A robot's elbow link turns about y in a 117 mm fork and carries the forearm along -x at z 42; it sees 180 N m from its drive and 14 kN from a stop at 52.5 mm radius, indoors in dust, 1,500 a year. From +y it takes a reducer at y 23.5 (spigot 76 × 10, sixteen M5 on 96) and a slotted stop block, centred at 161.25°, which needs a 16 mm key; from -y, a motor at y 6 (pilot 50, four M5 on 70) and a 116 × 8 bearing at y -56. At x -205 come a roll reducer (spigot 64, twelve M3 on 74) and the forearm tube (four M5, 74 mm square), at x -155, z 85.5 a belt motor's plate (two M5, 54 apart), and on top a cover with M4 screws at (-100, ±42, 97), (-4, ±42, 96) and (58, ±40, 67). Inside, the wiring takes four M4 threads: from -y for a cable bracket at (-34.4, 6, 22.3), and from above for a second bracket at (-88, -9, -4), the earth at (-63, -14, -4) and a clip at (-118, 17, 48.9).

Two drives, a bearing and their wiring share this link, so it has to be a hollow box with rooms wider than their mouths. A356, gravity die cast round sand, gives that at 1,500 a year; the faces and seats are then milled from four sides, with 1.5 mm of stock.

Walls are 8 mm, 6 mm round the stop pin's track, and 12 mm at the front, where the forearm's screws need thread. The reducer's 76 mm seat and the motor's 50 mm pilot are both bored from +y, in one clamping, because the motor's shaft runs straight into the reducer. The bearing seat opens from -y.

Round the reducer runs a track for the stop pin. The 16 mm key is left standing in it, so the 14 kN blow goes into the casting and not into the reducer's screws. A 238 × 70 mm opening on top lets in the belt motor, the belt and a key. Two ears below it carry the motor's plate.

The model, in CadQuery:

```python
"""Elbow housing."""

import cadquery as cq
import math

ROLL_Z = 42  # the forearm's roll axis above the elbow's axis
STOCK = 1.5  # left on a casting where it is machined
DRAFT = 2
PRINT = 22  # how far a sand core reaches into the die
GAP = 2  # between two links; a felt ring in it keeps out dust, but not water
PILOT = 1.5  # depth of a centring recess
LEAD_IN = 0.4  # chamfer at the mouth of a seat
ZERO_MARK = 3  # a pair of notches across each seam lines up at the axis's zero
GASKET_SET = 0.8
PITCH = {3: 0.5, 4: 0.7, 5: 0.8, 6: 1, 8: 1.25, 10: 1.5, 12: 1.75}
CENTRE = [(0, 0)]


def polar(radius, angle, centre=(0, 0)):
    return centre[0] + radius * math.cos(math.radians(angle)), centre[1] + radius * math.sin(math.radians(angle))


def bolt_circle(pcd, count, start=0, centre=(0, 0)):
    return [polar(pcd / 2, start + 360 * k / count, centre) for k in range(count)]


def oblong(u0, u1, v0, v1, r):
    """A rectangle with round corners. Outlines are lists of arcs (u, v, radius), anticlockwise, joined by tangents; a hollow arc has a negative radius."""
    return [(u0 + r, v0 + r, r), (u1 - r, v0 + r, r), (u1 - r, v1 - r, r), (u0 + r, v1 - r, r)]


def swung(arcs, angle):
    """An outline turned about the origin."""
    return [(*polar(v, angle + 90, polar(u, angle)), r) for u, v, r in arcs]


def slope(length, angle=DRAFT):
    return length * math.tan(math.radians(angle))


ELBOW_HUB_R, ELBOW_HALF = 71, 56
FORK_IN = ELBOW_HALF + GAP
HOUSING = [(-320, -2, 10), (30, -10, 44), (47, 66, 30), (-5, 38, 80), (-170, -182, 300), (-320, 86, 10)]  # side view
HOUSING_FLAT = [(-320, 12, 8), (30, 24, 20), (44, 54, 18), (-5, 30, 60), (-170, -186, 280), (-320, 69, 8)]  # its flat side
HOUSING_KNEE, HOUSING_HALF = 36, 55
JOINT_X, NOSE_X = -205, -289  # ends of the forearm tube
TOP_SEAM = [(-187, 121, 11), (-96, 157, 60), (-14, 57, -40), (58, 82, 15), (110, 78, 11), (110, 150, 11), (-187, 150, 11)]  # all that the top cover takes
TOP_SCREWS = [(x, s * y, z) for x, y, z in ((-100, 42, 97), (-4, 42, 96), (58, 40, 67)) for s in (-1, 1)]  # with the seam's height there
SERVO_PCD, SERVO_SCREW, SERVO_PILOT = 70, 5, 50
REDUCER_3_OD, REDUCER_3_FLANGE, REDUCER_3_SCREW = 107, 10, 5
REDUCER_3_HOLES = bolt_circle(96, 16, 15)
REDUCER_3_BACK_D, REDUCER_3_BACK, REDUCER_3_OUT_Z = 76, 10, 36
REDUCER_4_HOLES = bolt_circle(74, 12)
REDUCER_4_SCREW, REDUCER_4_BACK_D = 3, 64
HOLLOW_INPUT_4 = 35.5  # its end below the flange
BELT_PITCH, BELT_TEETH, PULLEY_TEETH = 3, 65, 36
BELT_SPAN = (BELT_TEETH - PULLEY_TEETH) * BELT_PITCH / 2

ELBOW_BEARING = (100, 116, 8)
ELBOW_THROAT = 113
STEM_D = 17
BRACKET_BAR = (22, 6)
BRACKET_LONG = 49
WRIST_PLATE_T = 3
WRIST_PLATE_SLOT = 27
STOP_3_AT = 161.25
TRACK_D = 125
TRACK_CORNER = 3.5
KEY_W = 16
KEY_TIP = 55
PIN_WALL = 6
KEY_FLANK = [(KEY_W / 2 + TRACK_CORNER, math.sqrt(r ** 2 - (KEY_W / 2 + TRACK_CORNER) ** 2) + 0.01, TRACK_CORNER) for r in (TRACK_D / 2 - TRACK_CORNER, KEY_TIP)]
TRACK = swung([(0, 0, TRACK_D / 2), *KEY_FLANK, (0, 0, TRACK_CORNER - KEY_TIP), *((-u, v, r) for u, v, r in KEY_FLANK[::-1])], STOP_3_AT - 90)
CLIP_T = 1.2
CLIP_TIGHT = 0.8
CLIP_R = (STEM_D - CLIP_TIGHT) / 2 + CLIP_T

HOUSING_WALL, FRONT_WALL, LEDGE, CABLE_WALL_Y = 8, 12, 10, -44
TOP_OPENING = oblong(-178, 60, -35, 35, 10)
ROLL = [(0, ROLL_Z)]
REDUCER_3_Y, MOTOR_3_Y, MOTOR_3_TURN = FORK_IN + PILOT - REDUCER_3_OUT_Z, 6, 147
TRACK_FLOOR = REDUCER_3_Y + REDUCER_3_FLANGE - 0.5
POST_Z = ROLL_Z + BRACKET_BAR[1] / 2 - BRACKET_LONG
ROLL_BRACKET, HOUSING_EARTH = (-88, -9), (-63, -14)
HOUSING_POSTS = [ROLL_BRACKET, HOUSING_EARTH]
STEM_CLIP_REACH, STEM_LEDGE = 17, (11, 15)  # the clip hangs from a ledge of the side wall, so wide and high
STEM_CLIP, STEM_CLIP_Z = (-118, STEM_CLIP_REACH), ROLL_Z + CLIP_R - 2 * CLIP_T
PULLEY_4_X = JOINT_X + HOLLOW_INPUT_4  # front face of both pulleys
PULLEY_REACH = 17.5
MOTOR_4_X, MOTOR_4_Z = PULLEY_4_X + PULLEY_REACH, ROLL_Z + BELT_SPAN
EAR_X, EAR_T = MOTOR_4_X - WRIST_PLATE_T, 9
EAR_SLOT, EAR_LOW = oblong(EAR_X, EAR_X + 13, -39.5, 39.5, 6), MOTOR_4_Z - 10
EAR_SCREWS = [(s * WRIST_PLATE_SLOT, MOTOR_4_Z) for s in (-1, 1)]
EXTENSION_SCREWS = [(y, ROLL_Z + z) for y in (-37, 37) for z in (-37, 37)]
TOP_SEAT, TOP_SPOT = 4, 2  # over and under the seam

# side, level, spots, diameter, depth, kind
ELBOW_HOUSING_CUTS = [
    ("+Y", ELBOW_HALF, CENTRE, REDUCER_3_OD + 2, ELBOW_HALF - REDUCER_3_Y, "mill"),
    ("+Y", REDUCER_3_Y, CENTRE, REDUCER_3_BACK_D, REDUCER_3_BACK + 0.5, "seat"),
    ("+Y", REDUCER_3_Y, REDUCER_3_HOLES, REDUCER_3_SCREW, 11.5, "tap"),
    ("-Y", -ELBOW_HALF, CENTRE, ELBOW_BEARING[1], ELBOW_BEARING[2], "seat"),
    ("-Y", MOTOR_3_Y - STOCK, CENTRE, 98, STOCK, "mill"),
    ("+Y", REDUCER_3_Y - REDUCER_3_BACK, CENTRE, SERVO_PILOT, 10, "bore"),
    ("-Y", MOTOR_3_Y, bolt_circle(SERVO_PCD, 4, 45 + MOTOR_3_TURN), SERVO_SCREW, 9, "tap"),
    ("-Y", MOTOR_3_Y, [polar(41, MOTOR_3_TURN)], 4, 8, "tap"),
    *(("+Z", POST_Z + STOCK, [post], 21, STOCK, "mill") for post in HOUSING_POSTS),
    ("+Z", POST_Z, HOUSING_POSTS, 4, 9, "tap"),
    ("+Y", HOUSING_HALF, [(0, 78)], ZERO_MARK, ZERO_MARK / 2, "mark"),
    ("+Z", STEM_CLIP_Z, [STEM_CLIP], 4, 9, "tap"),
    *(("+Z", z + TOP_SEAT, [(x, y)], 6, TOP_SEAT + TOP_SPOT, "sink") for x, y, z in TOP_SCREWS),
    *(("+Z", z - TOP_SPOT, [(x, y)], 4, 11, "tap") for x, y, z in TOP_SCREWS),
    ("-X", JOINT_X, ROLL, REDUCER_4_BACK_D, FRONT_WALL + 1, "seat"),
    ("-X", JOINT_X, [(y, ROLL_Z + z) for y, z in REDUCER_4_HOLES], REDUCER_4_SCREW, FRONT_WALL, "tap"),
    ("-X", JOINT_X, EXTENSION_SCREWS, 5, FRONT_WALL + 2, "tap"),
    ("-X", JOINT_X, EAR_SCREWS, 6, FRONT_WALL, "drill"),
    ("-X", EAR_X - EAR_T, EAR_SCREWS, 5, EAR_T, "tap"),
]


def point(axis, level, u=0, v=0):
    """The place (u, v) in the plane that crosses the axis at that level."""
    return cq.Vector(*{"X": (level, u, v), "Y": (u, level, v), "Z": (u, v, level)}[axis[-1]])


def stand(side, level, spot=(0, 0)):
    """A plane on a face, with its normal out of it."""
    return cq.Plane(point(side, level, *spot), point(side, 0, 1), point(side, -1 if side[0] == "-" else 1))


def arcs_of(arcs, inset=0):
    """Start, middle and end of each arc of an outline."""
    arcs = [(u, v, r - inset) for u, v, r in arcs]
    normals = [math.degrees(math.atan2(b[1] - a[1], b[0] - a[0]) - math.acos((a[2] - b[2]) / math.dist(a[:2], b[:2])))
               for a, b in zip(arcs, arcs[1:] + arcs[:1])]
    found = []
    for (u, v, r), enter, leave in zip(arcs, normals[-1:] + normals, normals):
        sweep = (leave - enter) % 360 if r > 0 else -((enter - leave) % 360)
        found.append([polar(r, enter + sweep * t, (u, v)) for t in (0, 0.5, 1)])
    return found


def outline(arcs, level, inset=0, axis="Y"):
    """The wire of an outline."""
    bends = [[point(axis, level, *p) for p in arc] for arc in arcs_of(arcs, inset)]
    edges = []
    for bend, following in zip(bends, bends[1:] + bends[:1]):
        edges += [cq.Edge.makeThreePointArc(*bend), cq.Edge.makeLine(bend[2], following[0])]
    return cq.Wire.assembleEdges(edges)


def between(first, second, share):
    return [tuple(p + (q - p) * share for p, q in zip(a, b)) for a, b in zip(first, second)]


def ruled_loft(wires):
    return cq.Workplane(obj=cq.Solid.makeLoft(wires, True))


def pad(arcs, start, end, inset=0, axis="Y"):
    """Extrudes an outline between two levels."""
    return cq.Workplane(obj=cq.Solid.extrudeLinear(outline(arcs, start, inset, axis), [], point(axis, end - start)))


def drafted_pad(arcs, half):
    """Extrudes an outline to both sides of the parting at y = 0, with draft."""
    return ruled_loft([outline(arcs, y, slope(abs(y))) for y in (-half, 0, half)])


def spin(profile):
    """Revolves a half section about the Y axis, given as (radius, level) corners."""
    return cq.Workplane("XY").polyline(profile).close().revolve(360, (0, 0, 0), (0, 1, 0))


def rods(axis, d, start, end, spots=CENTRE):
    """Round bosses or holes between two levels."""
    return cq.Workplane().newObject(
        [cq.Solid.makeCylinder(d / 2, abs(end - start), point(axis, start, *p), point(axis, end - start)) for p in spots]
    )


def block(x0, x1, y0, y1, z0, z1):
    centre = ((x0 + x1) / 2, (y0 + y1) / 2, (z0 + z1) / 2)
    return cq.Workplane("XY", origin=centre).box(abs(x1 - x0), abs(y1 - y0), abs(z1 - z0))


def beyond(side, level):
    """All that stands beyond a machined face."""
    return cq.Workplane(stand(side, level)).box(1400, 1400, 700, centered=(True, True, False))


def lies_at(edge, *levels):
    """Whether an edge lies in one of the planes at those levels of y."""
    return any(all(abs(edge.positionAt(t).y - level) < 1e-3 for t in (0, 0.4, 1)) for level in levels)


def machine(body, cuts):
    """Drills, taps and bores; seats get their lead-in."""
    for side, level, spots, d, depth, kind in cuts:
        r = d / 2
        section = [(0, 0), (r, 0), (r, depth), (0, depth)]
        if kind == "tap":
            # The drill goes three pitches past a thread
            core_r, core_depth = r - PITCH[d] / 2, depth + 3 * PITCH[d]
            section = [(0, 0), (r, 0), (r, depth), (core_r, depth), (core_r, core_depth), (0, core_depth)]
        if kind == "seat":
            section = [(0, 0), (r + LEAD_IN, 0), (r, LEAD_IN), (r, depth), (0, depth)]
        if kind == "mark":
            section = [(0, 0), (r, 0), (0, depth)]
        tool = cq.Workplane("XZ").polyline([(x, -z) for x, z in section]).close().revolve(360, (0, 0, 0), (0, 1, 0)).val()
        body = body.cut(cq.Workplane().newObject([tool.moved(stand(side, level, spot).location) for spot in spots]))
    return body


def housing_skin(wall=0):
    """Elbow housing, forearm tube and top cover as one solid; with wall, the room in it."""
    knee = between(HOUSING, HOUSING_FLAT, 0.07)
    levels = [(HOUSING_FLAT, wall - HOUSING_HALF, 0.5), (knee, 0.4 * wall - HOUSING_KNEE, 1), (HOUSING, 0, 1)]
    levels += [(arcs, -y, share) for arcs, y, share in levels[1::-1]]
    skin = ruled_loft([outline(arcs, y, wall * share) for arcs, y, share in levels]).cut(beyond("-X", NOSE_X - 10))
    skin = skin.edges().filter(lambda e: lies_at(e, levels[1][1], levels[3][1])).fillet(18 - wall)
    return (
        skin.edges()
        .filter(lambda e: lies_at(e, levels[0][1], levels[4][1]) and e.positionAt(0.5).x > NOSE_X)
        .fillet(10 - wall)
    )


def elbow_housing_form():
    half = ELBOW_HALF + STOCK
    hub = [(0, -half), (ELBOW_HUB_R - slope(half), -half), (ELBOW_HUB_R, 0), (ELBOW_HUB_R - slope(half), half), (0, half)]
    return (
        housing_skin()
        .union(spin(hub))
        .intersect(drafted_pad(oblong(JOINT_X - STOCK - slope(half), 200, -200, 200, 10), half + 1))
        .cut(ruled_loft([outline(TOP_SEAM, y, 1 - GASKET_SET + slope(half - abs(y))) for y in (-half, 0, half)]))
    )


def elbow_housing_core():
    pilot, spigot, flange = (d / 2 - STOCK for d in (SERVO_PILOT, REDUCER_3_BACK_D, REDUCER_3_OD + 2))
    web, back, seat = MOTOR_3_Y - STOCK, REDUCER_3_Y - REDUCER_3_BACK + 1, REDUCER_3_Y + STOCK
    bore = [(0, 0), (pilot, 0), (pilot, back), (spigot, back), (spigot, seat), (flange, seat), (flange, ELBOW_HALF + PRINT), (0, ELBOW_HALF + PRINT)]
    core = (
        housing_skin(HOUSING_WALL)
        .cut(beyond("-X", JOINT_X + FRONT_WALL))
        .cut(pad(TOP_SEAM, -60, 60, -LEDGE))  # ledge of the top cover
        .union(pad(TOP_OPENING, 45, 118 + PRINT, axis="Z"))
        .union(rods("Y", 2 * ELBOW_HUB_R - 16, CABLE_WALL_Y, web))
        .cut(rods("Y", 2 * ELBOW_HUB_R - 14, web, 60))  # barrel of reducer 3
        .cut(rods("Y", TRACK_D + 2 * PIN_WALL, TRACK_FLOOR - PIN_WALL, 60))
        .cut(rods("Y", 2 * ELBOW_HUB_R - 8, -60, CABLE_WALL_Y))  # seat of the bearing
        .union(rods("Y", ELBOW_THROAT, -ELBOW_HALF - PRINT, 0))
        .union(spin(bore))
        .union(pad(TRACK, TRACK_FLOOR + STOCK, ELBOW_HALF + PRINT, STOCK))
        .union(rods("X", REDUCER_4_BACK_D - 2 * STOCK, JOINT_X - PRINT, JOINT_X + 20, ROLL))
    )
    for s in (-1, 1):
        core = core.cut(block(EAR_X - EAR_T, EAR_X + STOCK, s * (WRIST_PLATE_SLOT - 5.5), s * 60, EAR_LOW, EAR_LOW + 21))  # ears of the motor plate
    for x, y, z in TOP_SCREWS:
        core = core.cut(rods("Z", 12, z - 20, z - 2, [(x, y)]))
    (x, y), (wide, high) = STEM_CLIP, STEM_LEDGE
    core = core.cut(block(x - wide / 2, x + wide / 2, y - wide / 2, 60, STEM_CLIP_Z - high, STEM_CLIP_Z))
    for post, d in ((ROLL_BRACKET, 19), (HOUSING_EARTH, 14)):
        core = core.cut(rods("Z", d, -60, POST_Z + STOCK, [post]))
    return core


housing = (
    elbow_housing_form()
    .cut(elbow_housing_core())
    .cut(beyond("+Y", ELBOW_HALF))
    .cut(beyond("-Y", -ELBOW_HALF))
    .cut(beyond("-X", JOINT_X))
    .cut(pad(TOP_SEAM, -60, 60, -GASKET_SET))
    .cut(pad(EAR_SLOT, EAR_LOW - 1, 130, axis="Z"))
    .cut(pad(TRACK, TRACK_FLOOR, ELBOW_HALF))
)

result = machine(housing, ELBOW_HOUSING_CUTS)
```
